The hose of a pool cleaner turns with a flanged spigot in the cleaner's neck. This part keeps the spigot in, and owners undo it by hand.

Datum: the foot of the neck, heights toward the hose.
- Neck: 9 mm high, with a right-hand moulded thread of 55 mm outside diameter, 53.2 mm root and 3 mm pitch, making 1.75 turns from 2.4 mm up.
- Locking tooth on the neck's foot: 1.3 mm high, centred at a radius of 26.6 mm, a quarter turn clockwise from the thread's lower end as seen from the hose.
- Spigot: flange 48 mm across, top face at 8.5 mm; above it a journal 40.3 mm across. It must stay free to turn however hard the nut is tightened.
- A wheel's hub turns from 12.5 mm upward.
- Hose pull: 100 N, with pulses several times a second that must not loosen the nut.
- Wet hands, chlorinated water, full sun.
- Quantity: 30,000 a year, at low tooling cost.

To keep tooling cheap I strip the thread off a plain core instead of unscrewing it. The ridge is 0.9 mm high on a crest radius of 26.8 mm, so the nut stretches by 3.4%, which warm polypropylene stands. A UV-stabilised grade covers the sun.

The ridge overlaps the neck's by 0.7 mm over 1.75 turns, about 209 mm², so 100 N gives 0.5 MPa.

An inner shoulder at 9 mm lands on the end of the neck. The spigot's flange stops at 8.5 mm and keeps 0.5 mm of play at any tightness. The 3 mm top wall has a 40.9 mm hole and holds the flange by about 3 mm all round. The total height is 12 mm, which leaves the wheel 0.5 mm.

Seventeen notches, 10° apart in the lower face, click over the neck's tooth and resist the pulsing. Sixteen rounded ribs, 63 mm across, give wet fingers a grip.

The part in CadQuery (millimetres):

```python
"""Swivel nut."""

import math
import cadquery as cq

NUT_START = 507
NECK_END = 516
THREAD_D, THREAD_PITCH, THREAD_DEPTH, THREAD_TURNS, THREAD_PLAY = 55, 3, 0.9, 1.75, 0.2  # moulded cap thread
THREAD_START, THREAD_CREST = NUT_START + 2.4, 0.7
TOOTH_R, TOOTH_H, TOOTH_RAMP = 1.7, 1.3, 30  # the nut rides up it and clicks over it, so that the pulsing doesn't work it loose
NOTCHES, NOTCH_PITCH, NOTCHES_SPARE = 17, 10, 3  # in the nut, degrees apart: all the way that the tooth travels, and three beyond its seat
JOURNAL_D = 40  # the spigot under nut and wheel; its end stops the cuff clear of the wheel
SWIVEL_PLAY = 0.3
NUT_D, NUT_RIB_D, NUT_RIB_W, NUT_RIBS, NUT_TOP = 59.5, 63, 10, 16, 3
WHEEL_AT = 527
WHEEL_HUB_L = 15
WHEEL_PLAY = 0.5
CUFF_START = WHEEL_AT + WHEEL_HUB_L / 2 + WHEEL_PLAY


def tan(angle):
    return math.tan(math.radians(angle))


def thread_ridge(z, root_r, crest_r):
    """The ridge of the swivel's right-hand thread, with 30 degree flanks and a drafted crest, sunk a little into its wall"""
    sunk = root_r + math.copysign(0.3, root_r - crest_r)
    crest, root = THREAD_CREST / 2, THREAD_CREST / 2 + abs(sunk - crest_r) * tan(30)
    helix = cq.Wire.makeHelix(THREAD_PITCH, THREAD_TURNS * THREAD_PITCH, root_r, center=cq.Vector(0, 0, z))
    return (
        cq.Workplane("XZ")
        .polyline([(sunk, z - root), (crest_r + crest * tan(3), z - crest), (crest_r - crest * tan(3), z + crest), (sunk, z + root)])
        .close()
        .sweep(helix, isFrenet=True)
    )


def journal_r(station):
    """Radius of the spigot's drafted journal."""
    return JOURNAL_D / 2 + (CUFF_START - station) * tan(0.5)


def make_swivel_nut():
    thread_l = NECK_END - NUT_START
    height, bore_r, root_r = thread_l + NUT_TOP, journal_r(NECK_END) + SWIVEL_PLAY, THREAD_D / 2 + THREAD_PLAY
    body = cq.Workplane("XY").circle(NUT_D / 2).extrude(height, taper=1)
    ribs = (
        cq.Workplane("XY")
        .polarArray((NUT_RIB_D - NUT_RIB_W) / 2, 0, 360, NUT_RIBS)
        .circle(NUT_RIB_W / 2)
        .extrude(height, taper=1)
    )
    bore = (
        cq.Workplane("XZ")
        .polyline([(0, 0), (root_r + 0.12, 0), (root_r - 0.08, thread_l), (bore_r + 0.4, thread_l), (bore_r, thread_l + 0.4), (bore_r, height), (0, height)])
        .close()
        .revolve(360, (0, 0, 0), (0, 1, 0))
    )
    notches = (
        cq.Workplane("XY")
        .polarArray(THREAD_D / 2 - THREAD_DEPTH, -90 - (NOTCHES - 1 - NOTCHES_SPARE) * NOTCH_PITCH, NOTCH_PITCH, NOTCHES, fill=False)
        .circle(TOOTH_R + 0.15)
        .extrude(TOOTH_H, taper=TOOTH_RAMP)
    )
    # Its ridge bears on the underside of the neck's
    flank = THREAD_CREST + (THREAD_DEPTH - THREAD_PLAY) * tan(30) + 0.02
    ridge = thread_ridge(THREAD_START - NUT_START - flank, root_r, root_r - THREAD_DEPTH)
    return body.union(ribs).cut(bore).cut(notches).union(ridge)


result = make_swivel_nut()
```
